This part joins a car damper's tube to the suspension arm and sets ride height. Heights are from the arm bolt's centre, along the damper.

- Spherical bearing at the datum: 35 outside, 12 wide, with a spiral ring in a 37 x 1.6 groove. It tilts 8° between cheeks 52 apart that reach 25 from the bolt.
- Tube: thread M52 x 1.5. Its end moves between 63.6 and 104.
- Below the tube hang a 50 mm flange and a 26 mm swivel, whose end must stop on the part at 37.
- A hose fitting, 13.5 across, leaves square to the bolt, at 46 to 86.4. A 20 mm socket must reach it.
- A limit screw in the flange, reaching radius 26.6, must stop at 103.
- A lock ring jams on the top end, at 143 at most.
- A reservoir bracket bored 58 clamps round the outside.

Load 10 kN in compression; road salt. 1,200 a year.

The part is a sleeve with an eye below it. I turn it from 6061 bar, mill slot and eye, tumble and anodise it black.

The top is at 142. The thread runs 39 mm down to 103, where the limit screw stops, and 38 mm of tube is still inside at full height. Below it the bore opens to 54, which clears flange and screw, then narrows to 36 with its floor at 37.

The slot is 22 wide, for the socket, and runs from 38 to 95, so the fitting clears both ends. Beside it the wall is 2 mm thick: 10,000 N over 307 mm² is 33 MPa, and the off-centre load adds about 12.

The eye is 43 across and 21.2 thick. A shoulder of 32 bore backs the bearing. Its neck is 34 wide and meets the sleeve in 7 mm cutter radii. Two 30° bevels narrow the sleeve's end to 44, which leaves 1.6 mm to the cheeks at full tilt instead of 0.7.

The model, in CadQuery:

```python
"""Lower mount."""

from math import radians, tan
import cadquery as cq

EDGE = 0.5  # broken edge
BOSS_BORE = 32
PIVOT_D = 35
PIVOT_W = 12
PIVOT_FIT = 0.02  # the bearing's seat is bored this much under 35, for N7
CLIP_GROOVE = 37
CLIP_SLOT = 1.6
BODY_D = 52
MOUNT_D = 58
MOUNT_L = 112
ROOM_D, ROOM_DEPTH, SUMP_D, MOUNT_DEPTH, MOUNT_THREAD_L = 54, 89, 36, 105, 39
SLOT_W, SLOT_FROM, SLOT_TO, SEAM_AT, SEAM_W, BEVEL, BEVEL_ANGLE = 22, 47, 104, 108, 1, 7, 30
EYE_R, EYE_T, EYE_OUT, EYE_NECK, NECK_R = 21.5, 21.2, 30, 34, 7


def pivot_seat(top, depth):
    """Bore and ring groove for a spherical bearing whose outer ring ends at z = top."""
    bore = cq.Workplane("XY", origin=(0, 0, top - depth)).circle((PIVOT_D - PIVOT_FIT) / 2).extrude(depth)
    groove = cq.Workplane("XY", origin=(0, 0, top - PIVOT_W - CLIP_SLOT)).circle(CLIP_GROOVE / 2).extrude(CLIP_SLOT)
    return bore.union(groove)


def lug_blank():
    """Ring and neck, in the plane across the bolt; the neck runs into the sleeve with the cutter's radius."""
    plane = cq.Workplane("XY", origin=(0, 0, -EYE_T / 2))
    neck = plane.center(0, EYE_OUT / 2).rect(EYE_NECK, EYE_OUT).extrude(EYE_T)
    foot = (
        cq.Workplane("XY", origin=(0, EYE_OUT + 0.5, -EYE_T / 2))
        .rect(EYE_NECK + 2 * NECK_R + 2, 1)
        .extrude(EYE_T)
    )
    return (
        cq.Workplane("XY", origin=(0, 0, -EYE_T / 2))
        .circle(EYE_R)
        .extrude(EYE_T)
        .union(neck)
        .union(foot)
        .edges("|Z")
        .filter(lambda e: abs(abs(e.Center().x) - EYE_NECK / 2) < 0.01)
        .fillet(NECK_R)
    )


top = EYE_OUT + MOUNT_L

boss_bore = cq.Workplane("XY").circle(BOSS_BORE / 2).extrude(EYE_T, both=True)
lug = lug_blank().cut(boss_bore).cut(pivot_seat(PIVOT_W / 2, (PIVOT_W + EYE_T) / 2))

mount = (
    cq.Workplane("XZ")
    .polyline([
        (0, EYE_OUT),
        (MOUNT_D / 2, EYE_OUT),
        (MOUNT_D / 2, top - EDGE),
        (MOUNT_D / 2 - EDGE, top),
        (BODY_D / 2, top),
        (BODY_D / 2, top - MOUNT_THREAD_L),
        (ROOM_D / 2, top - MOUNT_THREAD_L),
        (ROOM_D / 2, top - ROOM_DEPTH),
        (SUMP_D / 2, top - ROOM_DEPTH),
        (SUMP_D / 2, top - MOUNT_DEPTH),
        (0, top - MOUNT_DEPTH),
    ])
    .close()
    .revolve(360, (0, 0, 0), (0, 1, 0))
)

seam = (
    cq.Workplane("XY", origin=(0, 0, top - SEAM_AT))
    .circle(MOUNT_D / 2)
    .circle((MOUNT_D - SEAM_W) / 2)
    .extrude(SEAM_W)
)
bevel = (
    cq.Workplane("YZ")
    .polyline([
        (MOUNT_D / 2 - BEVEL, EYE_OUT),
        (MOUNT_D / 2 + BEVEL, EYE_OUT),
        (MOUNT_D / 2 + BEVEL, EYE_OUT + 2 * BEVEL / tan(radians(BEVEL_ANGLE))),
    ])
    .close()
    .extrude(MOUNT_D, both=True)
)
slot = (
    cq.Workplane("YZ")
    .center(0, top - (SLOT_FROM + SLOT_TO) / 2)
    .slot2D(SLOT_TO - SLOT_FROM, SLOT_W, 90)
    .extrude(MOUNT_D)
)

result = (
    mount.cut(seam)
    .cut(bevel)
    .cut(bevel.mirror("XZ"))
    .cut(slot)
    .union(lug.rotate((0, 0, 0), (1, 0, 0), 90))
)
```
